Design the soft seal for a clamped vacuum joint, 50,000 a year. It sits round a metal ring, in a concave seat with a root diameter of 28.3 mm and a section radius of 2.7 mm, between lips 29.2 mm across. Two flat flange faces close on it and stop 1.95 mm either side of the seat's middle plane. They extend to 40 mm diameter, which the seal may not pass before clamping; once squeezed it has room out to 44 mm.

It must grip the seat without glue, go on and off by hand, and be replaceable with a spare bought anywhere. It works from -10 to 150 °C, with short bakes at 200 °C, in high vacuum, air, nitrogen, argon, helium and pump oil.

Spares from anywhere mean a standard size. The faces stop 3.9 mm apart, so a 3.53 mm cord would not touch both; the 5.33 mm series does. Its size 320, with a 27.94 mm bore, stretches 1.3% on the 28.3 mm root and 4.5% over the lips, so it grips yet should go on by hand.

Fitted, the cord thins to about 5.30 mm and is squeezed by 26%. The outside is 38.6 mm free and 38.9 mm fitted, inside the 40 mm limit.

I choose FKM at 75 Shore A: nitrile doesn't last at 150 °C, and EPDM swells in pump oil. It is compression moulded as a plain solid torus, with the mould parted on the inner and outer equators. Any flash then faces the seat or the open air, and the two bands that touch the flanges keep a smooth moulded skin. A post-cure lowers outgassing for vacuum and bakes.

The part in OpenSCAD (millimetres):

```openscad
// O-ring. Brown FKM, 75 Shore A, post-cured, at its moulded size: its bore is smaller than the seat, which it grips.

$fn = 96;

o_ring_id = 27.94;  // ISO 3601-1 size 320, free
cord = 5.33;  // free; squeezed by 26% between the flanges

module o_ring() {
    rotate_extrude()
        translate([(o_ring_id + cord) / 2, 0])
            circle(d = cord);
}

o_ring();
```
